Closing the back of a hose-proof stepper motor, this cap holds the rear bearing and lets in the cable; 20,000 are needed a year. Forward from its back face, with +y toward the cable, lie four M3 screw heads on a 31 mm square, seated at 6.7 mm on 7.5×1 mm seals; the shaft's end at 10.3 mm, which may move back 0.5 mm; a 16×5 mm bearing from 12.8 mm, carrying 24 N, with a 15.6×3 mm, 20 N spring behind it; and the stator's end at 16.8 mm, with a 26 H6 bore and a 0.8 mm gasket whose bead needs 1.2 mm. An M12×1.5 gland with a 14 mm sealing seat faces a socket whose board, at 10 to 11 mm, reaches in to 11.3 mm from the axis, and an insulator 37.8 mm across flats has a 1.6 mm key ending at x -10.9, y 17.4.

Everything here crowds round the gland. Its 14 mm seat needs a cap 16 mm long, which leaves 1 mm at each end, and a block 17 mm wide whose top lies 27 mm from the axis gives the thread its depth.

The cap is die-cast in aluminium A380 with a closed back 1.8 mm thick, then machined at its fits. A 25.99 mm spigot enters the stator by 1.5 mm and is turned together with the 16 H6 bearing seat. The board would strike a round boss, so the boss has a flat 10.3 mm from the axis, and the spigot keeps about 285 degrees of arc.

A cross of 1.8 mm ribs ends at 9.8 mm: it seats the spring and stops the shaft after 0.5 mm. The screws' counterbores are 7.8 mm wide and 7.7 mm deep. They would break into the inner room, so an 11 mm boss closes round each.

The model, in CadQuery:

```python
"""Rear cap."""

import math
import cadquery as cq

FRAME = 42.2  # NEMA 17 flange
CAP_CORNER_D = 54
FRONT_L = 8.8
JOINT = 0.8  # gap that each gasket fills
REAR_L = 16
HOLE_PITCH = 31  # NEMA 17 mounting holes
BLOCK_W = 17
BLOCK_TOP = 27  # from the axis
OUTER_DRAFT = 0.5  # on the caps' sides
INNER_DRAFT = 2.5
BOSS_DRAFT = 1.5
CAST_R = 0.8
STOCK = 0.3  # on faces that are machined
POCKET_AF = 38.4
POCKET_CORNER_R = 1.7
REAR_WALL = 1.8
LAND_W = 36.8  # the four lands that seat on the iron
LAND_D = 45.6
CHANNEL_W = 40.9  # outer wall of the channel for the gasket's bead
CHANNEL_D = 50
CHANNEL_DEPTH = 0.4
SPIGOT_IN = 1.5  # how far the bearing boss enters the stator's bore
SPIGOT_L = 1.75  # its root lies clear of the iron, and the turning tool clear of the lands
SPIGOT_PLAY = 0.01
BOSS_FLAT = 10.3  # from the axis: room for the socket in the rear cap
KEYWAY_PLAY = 0.2  # round the insulator's key
KEYWAY_DEPTH = 4
RIB_W = 1.8  # the cross that seats the spring and stops the shaft
LEAD_IN = 0.3
SCREW_BOSS_D = 11
SCREW_BOSS_H = 9.5
COUNTERBORE_D = 7.8
COUNTERBORE_DEPTH = 7.7
CLEAR_D = 3.4
PORT_D = 12
PORT_PITCH = 1.5
PORT_DEPTH = 11.2
PORT_DRILL_DEPTH = 12
PORT_RING_BORE = 12  # O-ring, squeezed between the gland's hexagon and the seat's floor
PORT_RING_CORD = 1
PORT_SEAT_D = PORT_RING_BORE + 2 * PORT_RING_CORD
PORT_SEAT_DEPTH = 0.75
SHEET = 0.5
STATOR_SHEETS = 60
BORE_D = 26
POLES = 8
YOKE_R = 18.8  # from the axis to the back of the slots
CORE_SHEETS = 23
MAGNET_T = 2
SPACER_T = 1.5
BEARING_D = 16
BEARING_W = 5
WAVE_H = 3  # 5.4 when free, 8.3 N/mm: 20 N and 900 MPa as fitted, 24 N and 1090 MPa with the shaft at its stop
LINER = 0.62  # the thinnest wall that the mould fills
KEY_W = 1.6  # clocks the cap
KEY_R = 20
KEY_OFFSET = 4.6  # beside a screw
STACK_L = STATOR_SHEETS * SHEET
STACK_FRONT = FRONT_L + JOINT
STACK_REAR = STACK_FRONT + STACK_L
BODY_L = STACK_REAR + JOINT + REAR_L
CORE_L = CORE_SHEETS * SHEET
ROTOR_L = 2 * CORE_L + MAGNET_T
ROTOR_FRONT = STACK_FRONT + (STACK_L - ROTOR_L) / 2
REAR_BEARING = ROTOR_FRONT + ROTOR_L + SPACER_T
REAR_SHOULDER = REAR_BEARING + BEARING_W + WAVE_H
SPIGOT_D = BORE_D - SPIGOT_PLAY
HALF_POLE = 180 / POLES
SCREWS = [(x * HOLE_PITCH / 2, y * HOLE_PITCH / 2) for x, y in ((1, 1), (-1, 1), (-1, -1), (1, -1))]


def lean(height, angle):
    return height * math.tan(math.radians(angle))


def revolved(points):
    """A ring or disc from its half section, (radius, height)."""
    return cq.Workplane("YZ").polyline(points).close().revolve(360, (0, 0, 0), (0, 1, 0))


def drafted(width, depth, height, angle):
    """A block that narrows from z = 0 to its height, up or down."""
    shrink = 2 * lean(abs(height), angle)
    return (
        cq.Workplane()
        .rect(width, depth)
        .workplane(offset=height)
        .rect(width - shrink, depth - shrink)
        .loft(ruled=True)
    )


def frame(width, corner_d, height, angle=0):
    """A square block whose corners lie on a circle."""
    r = corner_d / 2
    corners = revolved([(0, 0), (r, 0), (r - lean(abs(height), angle), height), (0, height)])
    return drafted(width, width, height, angle).intersect(corners)


def octagon(across_flats, corner_r):
    radius = across_flats / 2 / math.cos(math.radians(HALF_POLE))
    return cq.Sketch().regularPolygon(radius, POLES, HALF_POLE).vertices().fillet(corner_r)


def keyway(top):
    """Room for the insulator's key, beside an upper screw."""
    width = KEY_R - YOKE_R + LINER / 2 + 4 * KEYWAY_PLAY
    return (
        drafted(width, KEY_W + 2 * KEYWAY_PLAY, -KEYWAY_DEPTH, BOSS_DRAFT)
        .translate((KEY_R + KEYWAY_PLAY - width / 2, -KEY_OFFSET, top))
        .rotate((0, 0, 0), (0, 0, 1), 135)
    )


def cap_room(length, wall):
    """The room for the coil heads, round the bearing boss."""
    top = length + JOINT + SPIGOT_IN + STOCK
    boss_r = SPIGOT_D / 2 + STOCK
    boss_lean = lean(top - wall, BOSS_DRAFT)
    boss = revolved([(0, wall), (boss_r + boss_lean, wall), (boss_r, top), (0, top)]).cut(
        cq.Workplane("YZ")
        .polyline([(BOSS_FLAT + boss_lean, wall), (BORE_D, wall), (BORE_D, top), (BOSS_FLAT, top)])
        .close()
        .extrude(BORE_D, both=True)
    )

    mouth_af = POCKET_AF + 2 * lean(top - length, INNER_DRAFT)
    shrink = lean(top - wall, INNER_DRAFT)
    mouth = octagon(mouth_af, POCKET_CORNER_R)
    floor = octagon(mouth_af - 2 * shrink, POCKET_CORNER_R - shrink)
    room = (
        cq.Workplane(origin=(0, 0, top))
        .placeSketch(mouth, floor.moved(cq.Location((0, 0, wall - top))))
        .loft(ruled=True)
        .cut(boss)
    )

    screw_r = SCREW_BOSS_D / 2
    screw_boss = revolved([
        (0, wall),
        (screw_r + lean(SCREW_BOSS_H - wall, INNER_DRAFT), wall),
        (screw_r, SCREW_BOSS_H),
        (0, SCREW_BOSS_H),
    ])
    for x, y in SCREWS:
        room = room.cut(screw_boss.translate((x, y, 0)))

    room = room.faces("<Z").edges().fillet(CAST_R)
    room = (
        room.edges("%LINE")
        .filter(lambda e: all(
            p.x > 0 and p.y > 0 and abs(p.z - SCREW_BOSS_H) < 0.01 for p in (e.startPoint(), e.endPoint())
        ))
        .fillet(CAST_R)
    )
    return room.union(keyway(length + JOINT + STOCK))


def boss_core(top, wall, shoulder):
    """The cored bore of the bearing boss, over a cross of ribs."""
    seat_r, step = BEARING_D / 2 - STOCK, shoulder + STOCK
    core = revolved([
        (0, wall),
        (seat_r - lean(top - wall, INNER_DRAFT), wall),
        (seat_r - lean(top - step, INNER_DRAFT), step),
        (0, step),
    ])
    rib = drafted(SPIGOT_D, RIB_W + 2 * lean(step - wall, INNER_DRAFT), step - wall, INNER_DRAFT).translate((0, 0, wall))
    for angle in (0, 90):
        core = core.cut(rib.rotate((0, 0, 0), (0, 0, 1), angle))
    return core.edges("not >Z").fillet(CAST_R)


def cap_casting(length, wall, shoulder):
    """The cap as cast: z = 0 is the outer face, and the stack lies toward +z."""
    parting = length + STOCK
    top = length + JOINT + STOCK + SPIGOT_IN
    block_h = BLOCK_TOP + STOCK
    return (
        frame(FRAME, CAP_CORNER_D, -parting, OUTER_DRAFT)
        .translate((0, 0, parting))
        .union(drafted(BLOCK_W, block_h, -parting, OUTER_DRAFT).translate((0, block_h / 2, parting)))
        .union(frame(LAND_W + 2 * STOCK, LAND_D + 2 * STOCK, JOINT).translate((0, 0, parting)))
        .union(cq.Workplane().circle(POCKET_AF / 2 - 2).extrude(top))
        .cut(cap_room(length, wall))
        .cut(boss_core(top, wall, shoulder))
    )


def joint_cuts(length, shoulder):
    """What is machined off a cap's inner side: joint face, gasket channel, lands, spigot and bearing seat."""
    land = length + JOINT
    top, seat_r, spigot_r, far = land + SPIGOT_IN, BEARING_D / 2, SPIGOT_D / 2, FRAME
    joint = cq.Workplane().circle(far).extrude(JOINT).cut(frame(LAND_W, LAND_D, JOINT))
    channel = frame(CHANNEL_W, CHANNEL_D, -CHANNEL_DEPTH).cut(frame(LAND_W, LAND_D, -CHANNEL_DEPTH))
    turned = revolved([
        (0, shoulder), (seat_r, shoulder), (seat_r, top - LEAD_IN), (seat_r + LEAD_IN, top),
        (spigot_r - LEAD_IN, top), (spigot_r, top - LEAD_IN), (spigot_r, top - SPIGOT_L),
        (spigot_r + 2, top - SPIGOT_L), (spigot_r + 2, land), (far, land), (far, top + 1), (0, top + 1),
    ])
    return joint.union(channel).translate((0, 0, length)).union(turned)


cap = (
    cap_casting(REAR_L, REAR_WALL, BODY_L - REAR_SHOULDER)
    .cut(joint_cuts(REAR_L, BODY_L - REAR_SHOULDER))
    .cut(cq.Workplane().pushPoints(SCREWS).circle(CLEAR_D / 2).extrude(BODY_L))
    .cut(cq.Workplane().pushPoints(SCREWS).circle(COUNTERBORE_D / 2).extrude(COUNTERBORE_DEPTH))
)

port = cq.Workplane("XZ", origin=(0, BLOCK_TOP, REAR_L / 2))
cap = cap.cut(port.rect(FRAME, FRAME).extrude(-2 * STOCK))
for d, depth in ((PORT_SEAT_D, PORT_SEAT_DEPTH), (PORT_D, PORT_DEPTH), (PORT_D - PORT_PITCH, PORT_DRILL_DEPTH)):
    cap = cap.cut(cq.Workplane("XZ", origin=(0, BLOCK_TOP, REAR_L / 2)).circle(d / 2).extrude(depth))

result = cap
```
